- A sleeve round the water-cooled stage of a diamond reactor. It keeps plasma off the stage's side and guides exhaust gas from the holder's rim down to holes in the plate below.
- Datum: that plate's top face, z = 0. The sleeve stands in a recess Ø82.4, 2 deep.
- Inside it moves a molybdenum holder, Ø76 and 12 high, up and down by 10 mm. At mid height its lower edge is at z = 35 and its top at 47.
- At mid height the sleeve must overlap the holder, but stay below its top.
- Exhaust holes in the plate, 4 mm wide on Ø71, must stay open.
- Environment: hydrogen plasma, microwaves at 2.45 GHz, a wafer at up to 1200 °C on the holder.
- It bears only its own weight, and is replaced by hand when coated. 12 a year.

A sleeve in the microwave field, beside a glowing holder, should neither conduct nor melt. Quartz glass does neither, and it hardly expands. Drawn tube of 82 x 78 has the right nominal size, but its diameters stray by about 1%, or 0.8 mm, and the recess has only 0.4 mm to spare. So cutting to length is not enough: the part must be ground from thicker tube, to 82 +0/-0.1 outside and 78 +0.1/-0 inside.

Cutting leaves sharp edges at both ends, and hands grip them. So all four edges have a ground chamfer of 0.3 mm, which leaves 1.4 mm of the 2 mm wall to stand on.

The outside has 0.2 mm a side in the recess: it stands loosely, lifts out by hand and is not squeezed when the metal moves. The inside clears the holder by 1 mm a side. Molybdenum of Ø76 grows about 76 × 5.5e-6 × 1180 = 0.5 mm when hot, so 0.75 mm remains, or 0.5 with the smallest tube pushed to one side. The exhaust holes end at Ø75, inside the bore.

At 45 mm long the tube reaches z = 43. It overlaps the holder by 8 mm at mid height and ends 4 mm below its top. In the last 2 mm of upward travel the holder stands clear of the tube, which I accept; it goes back in through the same gap.

The model, in OpenSCAD:

```openscad
// Stage tube. z = 0 is its foot, which stands 2 below the plate's top face.

$fn = 192;

QUARTZ_TUBE = [82, 78, 45];
EDGE_BREAK = 0.3;  // ground on all four edges, which hands grip

module sleeve(outer, inner, length, edge) {
    rotate_extrude()
        polygon([
            [inner / 2 + edge, 0], [outer / 2 - edge, 0],
            [outer / 2, edge], [outer / 2, length - edge],
            [outer / 2 - edge, length], [inner / 2 + edge, length],
            [inner / 2, length - edge], [inner / 2, edge]
        ]);
}

sleeve(QUARTZ_TUBE[0], QUARTZ_TUBE[1], QUARTZ_TUBE[2], EDGE_BREAK);
```
